Body of a magnetic sensor that drops into a cylinder's T-slot. Datum: rear end, at the sole, on the centre line of cable and board; x forward, z up; mm.

- Slot: mouth 5.3. When clamped, its wall is at y = 2.9 and its lip covers y > 2.3 above z = 3.1.
- Length: at most 28.
- Circuit board 13.2 x 2.85 x 0.8, front end round: rear edge x = 5.8, underside z = 1.7, parts 0.9 below. Supportable at x = 9.3 and 17. Sealed by resin poured from above.
- Cable 2.4 across, leaving rearward at z = 2.1. Its 2.8 ring, from x = 3.5 to 4.7, must not pull out.
- Clamp block under the front, x = 20.2 to 24.8, kept from turning. It slides on a 24° slope through y = 0, z = 3.3, falling towards +y.
- M2 screw from above: x = 22.5, travelling y = ±0.75; 4.5 washer at z = 5; 250 N.
- Non-magnetic; up to 70 °C; 100,000 a year.

The washer's 250 N stays on for years at 70 °C, so a plastic would creep. Zinc creeps far less and doesn't disturb the magnet's field, and hot-chamber die casting fills thin walls at this volume.

The bar is 4.6 mm wide at the sole, with a 0.6 mm ledge up to z = 3. Together they make 5.2, which passes the mouth, and the ledge reaches the wall 0.1 under the lip.

The cavity is 3.2 wide at the top, so board and ring drop in, and leaves walls of 0.61 there and a floor of 0.65. Four rests carry the board's edges; two posts stop its rear edge. The cavity's 1.5° of draft lets the core out.

The bore is 2.6 at the rear face and narrows inward, so it is smaller than the ring.

At x = 20 a step faces the clamp block, 0.2 behind it, and stops it turning. The screw's hole is 2.2 wide and 3.5 long, so its ends limit the travel. Outer edges are rounded 0.2.

CAD program (build123d, mm):

```python
"""Housing. A bar with a ledge along one side and a nose with a sloped underside."""

from math import cos, radians, sin
from build123d import *

LENGTH, WIDTH, HEIGHT = 25, 5.2, 5
BAR_W = 4.6                     # at the sole; 4.5 above the ledge, so that this reaches the slot's wall
BODY_L = 20                     # up to the step behind the wedge
LEDGE_H = 3                     # lies under one lip of the slot
RAMP, RAMP_Z = 24, 3.3          # the nose's underside: slope, and height on the centre line
EDGE_R = 0.2
DRAFT, CORE_DRAFT = 1, 1.5
WINDOW_X, WINDOW_L, WINDOW_W = 10.8, 16.8, 3.2
FLOOR = 0.65
REST_XS, POST_D = (9.3, 17), 0.9        # the board's rests, clear of its copper
STOP_X, STOP_Z = 5.3, 2                 # two posts behind the board
MARK_AT, MARK_D, MARK_DEPTH = (1.2, -1), 1.6, 0.1       # ejector pad
CABLE_Z = 2.1
BORE_D = 2.6
SCREW_X = 22.5
Y_IN, Y_OUT = 0.75, -0.75       # the screw's axis with the wedge flush, and fully out (6.7 wide)
OBLONG_W = 2.2
THREAD = 2
BOARD_Z = 1.7
RAMP_PLANE = Plane((BODY_L, 0, RAMP_Z), x_dir=(1, 0, 0), z_dir=(0, sin(radians(RAMP)), cos(radians(RAMP))))
STEP_WAY = (-sin(radians(DRAFT)), 0, -cos(radians(DRAFT)))


def cavity():
    """The room for board and resin."""
    with BuildPart() as room:
        with BuildSketch(Plane.XY.offset(HEIGHT)):
            with Locations((WINDOW_X, 0)):
                SlotOverall(WINDOW_L, WINDOW_W)
        extrude(amount=FLOOR - HEIGHT, taper=CORE_DRAFT)
        fillet(room.edges().group_by(Axis.Z)[0], 2 * EDGE_R)
        for xs, top in ((REST_XS, BOARD_Z), ([STOP_X], STOP_Z)):        # the board's four rests, then its two stops
            with BuildSketch(Plane.XY.offset(top)):
                with Locations([(x, side * (WINDOW_W - POST_D / 4) / 2) for x in xs for side in (-1, 1)]):
                    Circle(POST_D / 2)
            extrude(amount=-top, taper=-CORE_DRAFT, mode=Mode.SUBTRACT)
    return room.part


def cable_bore():
    """The cable's way through the rear wall."""
    with BuildPart() as bore:
        with BuildSketch(Plane.YZ):
            with Locations((0, CABLE_Z)):
                Circle(BORE_D / 2)
        extrude(amount=WINDOW_X - (WINDOW_L - WINDOW_W) / 2, taper=DRAFT)
    return bore.part


with BuildPart() as housing:
    for width, height in ((BAR_W, HEIGHT), (WIDTH, LEDGE_H)):       # bar, then ledge
        with BuildSketch(Pos(0, -BAR_W / 2)):
            Rectangle(LENGTH, width, align=Align.MIN)
        extrude(amount=height, taper=DRAFT)
    with BuildSketch(RAMP_PLANE):                                   # room for the wedge
        Rectangle(LENGTH, 2 * WIDTH, align=(Align.MIN, Align.CENTER))
    extrude(amount=2 * HEIGHT, dir=STEP_WAY, mode=Mode.SUBTRACT)
    fillet(housing.edges(), EDGE_R)
    add([cavity(), cable_bore()], mode=Mode.SUBTRACT)
    with BuildSketch(Plane.XY.offset(HEIGHT / 2)):                  # oblong hole; its ends stop the screw
        with Locations((SCREW_X, (Y_IN + Y_OUT) / 2)):
            SlotOverall(Y_IN - Y_OUT + THREAD, OBLONG_W, rotation=90)
    extrude(amount=HEIGHT, taper=-DRAFT, mode=Mode.SUBTRACT)
    with BuildSketch(Plane.XY.offset(HEIGHT)):
        with Locations(MARK_AT):
            Circle(MARK_D / 2)
    extrude(amount=-MARK_DEPTH, mode=Mode.SUBTRACT)

result = housing.part
```
